- Joins a robot's camera column to its vertical guide, and travels 500.
- Datum: underside of the column's shelf, on the guide's centre line; depths run downward.
- Behind: two guide blocks centred 32 and 98 down, each with four M4 threads on a 26 square.
- On top: the shelf, with M5 screws at x = -15, 3, 21 and 4 mm dowels at x = -27, 36, all 5 in front of the blocks.
- In front: two gussets under the shelf at x = ±36, with M5 screws 26 and 88 down; two cable holders with M4 screws at x = ±24, 32 and 65 down.
- Below: a rubber buffer, met 148 down.
- Sensors behind x = -36 must see the plate 142 down at the bottom of travel and 6 down at the top.
- A knock puts 150 N on the cameras, 812 above the datum.
- Quantity: 100 yearly.

The knock decides the joints. About the middle of the blocks it makes 150 x 877 = 132 N m. Over their spacing of 66 that is 2 kN a block, or 500 N for each M4 screw.

The shelf cannot hang on its three edge screws alone. They sit 5 mm from the plate's face, so 150 x 812 / 5 = 24 kN would fall on them, 8 kN each, too much for M5 in aluminium. The gussets take that moment, and the plate has clearance holes for their screws.

I mill it from aluminium 6061-T6, because the blocks need a flat face and the shelf a square edge. It is 10 thick, enough for M5 threads 11 deep in the top edge. The dowels enter 4.1 sockets.

It is 148 high, so its lower edge lands on the buffer and both sensors find it. At 90 wide it reaches 9 beyond the sensors' and gussets' line.

The model, in CadQuery:

```python
"""Carriage plate. y points up, and the brief's datum is at y = 618; z = 0 lies against the guide blocks, and z points to the front. BACK is up here."""

import cadquery as cq

RUNNER_Z = (520, 586)
RUNNER_HOLES = 26
SHELF_Z = 618
SHELF_SCREWS = (-15, 3, 21)
SHELF_PINS = (-27, 36)
CARRIAGE_W = 90
CARRIAGE_T = 10
GUSSET_X = 36
GUSSET_SCREW_Z = (530, 592)
GEAR_PLATE_Z = 420
GEAR_PLATE_T = 10
GEAR_PLATE_TOP = GEAR_PLATE_Z + GEAR_PLATE_T
BUFFER_H = 40
ANCHOR_SCREWS = 24
ANCHOR_Z = 553
HOLDER_Z = 586  # the head's lead hangs down the column, and is plugged in on the carriage
BACK = (0, 1, 0)
PITCH = {2.5: 0.45, 3: 0.5, 4: 0.7, 5: 0.8, 6: 1, 8: 1.25}
CLEARANCE = {3: 3.4, 4: 4.5, 5: 5.5, 6: 6.6, 8: 9}


def corners(x, y, centre=(0, 0)):
    return [(centre[0] + i * x, centre[1] + j * y) for j in (-1, 1) for i in (-1, 1)]


CARRIAGE_Z = GEAR_PLATE_TOP + BUFFER_H
RUNNER_SCREWS = [p for z in RUNNER_Z for p in corners(RUNNER_HOLES / 2, RUNNER_HOLES / 2, (0, z))]
ANCHOR_EARS = [(side * ANCHOR_SCREWS, z) for z in (ANCHOR_Z, HOLDER_Z) for side in (-1, 1)]
GUSSET_SCREWS = [(side * GUSSET_X, z) for side in (-1, 1) for z in GUSSET_SCREW_Z]

front = cq.Workplane("XY", origin=(0, 0, CARRIAGE_T))
shelf = cq.Workplane(cq.Plane(origin=(0, SHELF_Z, CARRIAGE_T / 2), xDir=(1, 0, 0), normal=BACK))

part = (
    cq.Workplane("XY", origin=(0, CARRIAGE_Z, 0))
    .box(CARRIAGE_W, SHELF_Z - CARRIAGE_Z, CARRIAGE_T, centered=(True, False, False))
    .copyWorkplane(front)
    .pushPoints(RUNNER_SCREWS)
    .hole(CLEARANCE[4])
    .pushPoints(GUSSET_SCREWS)
    .hole(CLEARANCE[5])
    .pushPoints(ANCHOR_EARS)
    .hole(4)
)

# Tapped to this depth, and drilled three pitches further.
part = (
    part.copyWorkplane(shelf)
    .pushPoints([(x, 0) for x in SHELF_SCREWS])
    .hole(5, 11)
    .pushPoints([(x, 0) for x in SHELF_SCREWS])
    .hole(5 - PITCH[5], 11 + 3 * PITCH[5])
    .pushPoints([(x, 0) for x in SHELF_PINS])
    .hole(4.1, 9)
)

result = part
```
